- One of twelve upright blades that steer an air conditioner's outlet air sideways. Set by finger, it must stay put and swing 35° each way.
- Datum: pivot centre on the air face of the duct's floor.
- Floor: 2.5 mm plastic with a 4 mm square hole; behind it a groove 3.3 deep and 6 wide.
- Link bar: 1.6 thick, 7 wide, lying 0.1 above the floor; its 3.2 mm hole is 20 downstream. It is sprung upwards and must be held down.
- Fan rotor: 93 mm across, axis 42 upstream and 66 above.
- Duct ceiling: 46 above the floor, from 7 downstream onwards.
- Outlet flap: comes to 29 downstream.
- Next vane: 48 to the side.
- Cold, damp air at 5 m/s.
- 2.4 million a year.

At 2.4 million a year the vane should be one moulding that snaps in with no other part. PP suits the snap and the sliding pivot.

The blade is 1.6 mm thick, 33 mm long and 38 mm high. Its upstream top corner is cut off from 22 mm up. Left square, that corner would be 44 mm from the fan's axis, inside the 46.5 mm rotor; cut, it clears by about 7 mm.

The pivot is a 3.84 mm pin with a barb 4.8 mm across, slotted 1.3 mm so that it closes through the 4 mm hole. A 3 mm pin under the tail enters the link bar.

The bar pushes the tail upwards, and that friction holds the setting. It would also tip the vane, so a heel 8 mm upstream stands on the floor and takes the reaction.

The model, in CadQuery:

```python
"""Vane."""

import cadquery as cq

WALL = 2.5
PIVOT_D = 4
VANE_CRANK = 20
VANE_T = 1.6


def revolved(*profile):
    """A round piece from its half section (radius, z)."""
    return cq.Workplane("XZ").polyline(profile).close().revolve(360, (0, 0, 0), (0, 1, 0))


tip, barb = -VANE_CRANK - 5, -WALL - 0.1
vane = (
    cq.Workplane("YZ")
    # Its heel stands on the floor, so that its tail can hold the link bar down
    .polyline([(8, 0), (8, 22), (-4, 38), (tip, 38), (tip, VANE_T + 0.1), (-12, VANE_T + 0.1), (-10, 0.4), (5, 0.4), (6, 0)])
    .close()
    .polyline([(-2.4, barb), (-2.4, barb - 0.6), (-1.5, barb - 3), (1.5, barb - 3), (2.4, barb - 0.6), (2.4, barb)])
    .close()
    .extrude(VANE_T / 2, both=True)
    .union(revolved((0, barb), (PIVOT_D / 2 - 0.08, barb), (PIVOT_D / 2 - 0.08, 0), (3.5, 0), (3.5, 1.5), (2, 1.5), (1, 16), (0, 16)))
    .union(cq.Workplane("XY", origin=(0, -VANE_CRANK, 0.3)).circle(1.5).extrude(6))
    .cut(cq.Workplane("XY", origin=(0, 0, -2)).box(8, 1.3, 12))
)

result = vane
```
